The back plate of a wearable exoskeleton carries a battery and a small circuit board side by side. They need a removable cover against knocks and stray fingers. One a year, indoors.

Datum: a point on the plate's rear face; x right, y up.

- Battery: 73 × 70.6 × 19.8 mm, centred at x = −38.9. The cover must also hold it down, through a 3 mm foam pad on its back.
- Board: 54 × 54 mm, centred at x = 47; its connectors rise 12.7 mm from the plate.
- Leads up to 5 mm thick, 10 mm off the plate, leave downward at x = 35.5, 48 and 60, and upward at x = 47. Two thin leads join battery and board.
- M3 threads in the plate at x = −50 and 13, y = ±43.
- Room: 182 mm between the frame's uprights. These are 28 mm tubes that lie on the plate's rear face, and the cover may not stand out behind them.

For a single cover with a divider, feet and lead openings, I print it in PA12 powder: no tool, and the nylon takes knocks.

The box is 156 × 76 × 24 mm with 2 mm walls. Inside it is 22 mm deep, so the 3 mm foam on the 19.8 mm battery is pressed to 2.2 mm and holds the pack down. A divider beside the battery leaves it 0.6 mm of play at each end and keeps it off the board.

Four notches, 6 mm wide, open from the plate side at the lead positions, and a fifth goes through the divider. The leads stay plugged in while the cover is lifted off.

Four feet, 3 mm thick, stand outside the walls with 3.4 mm holes over the plate's threads, so the screws take no room from battery or board. At 24 mm the cover stays 4 mm inside the backs of the uprights.

CAD program (FreeCAD, mm):

```python
"""Control cover."""

import math
import FreeCAD as App
import Part
from FreeCAD import Vector

LEAD_D = 5
PLATE = 3
BOX_AT, BOX_SIZE, BOX_WALL = (0, 330), (156, 76, 24), 2
BOX_SCREWS = [(x, y) for x in (-50, 13) for y in (-43, 43)]
BATTERY_AT, BATTERY_SIZE, BATTERY_PLAY = (-38.9, 330), (73, 70.6, 19.8), 0.6
BOARD_AT = (47, 330)
BOARD_THICK = 1.6
STANDOFF = 8
SOCKETS = [("J1", 2, (-18, 0), 180), ("J2", 3, (13, -18), 270), ("J3", 5, (0, 18), 90), ("J4", 3, (-11.5, -18), 270), ("J5", 3, (1, -18), 270)]
SOCKET_AXIS = 3.5
LEAD_HEIGHT = STANDOFF - PLATE + BOARD_THICK + SOCKET_AXIS


def block(length, width, height, x=0, y=0, radius=0):
    """Box standing on z = 0, centred on (x, y), with rounded upright edges."""
    box = Part.makeBox(length, width, height, Vector(x - length / 2, y - width / 2, 0))
    if radius:
        box = box.makeFillet(radius, [e for e in box.Edges if e.BoundBox.ZLength > height / 2])
    return box


length, width, height = BOX_SIZE
divider = BATTERY_AT[0] - BOX_AT[0] + BATTERY_SIZE[0] / 2 + BATTERY_PLAY + BOX_WALL / 2

part = block(length, width, height, radius=2)
part = part.multiFuse([block(12, 13, 3, x, y, radius=3) for x, y in BOX_SCREWS]).removeSplitter()
part = part.cut(block(length - 2 * BOX_WALL, width - 2 * BOX_WALL, height - BOX_WALL))
part = part.fuse(block(BOX_WALL, width - BOX_WALL, height - 1, divider)).removeSplitter()
part = part.cut([Part.makeCylinder(3.4 / 2, 3, Vector(x, y, 0)) for x, y in BOX_SCREWS])

notches = [(BOARD_AT[0] - BOX_AT[0] + x, math.copysign(width / 2, y)) for ref, poles, (x, y), facing in SOCKETS[1:]]
# ways for the leads
part = part.cut([block(LEAD_D + 1, LEAD_D + 1, LEAD_HEIGHT + (LEAD_D + 1) / 2, x, y) for x, y in notches + [(divider, 0)]])

result = part.removeSplitter()
Part.show(result)
```
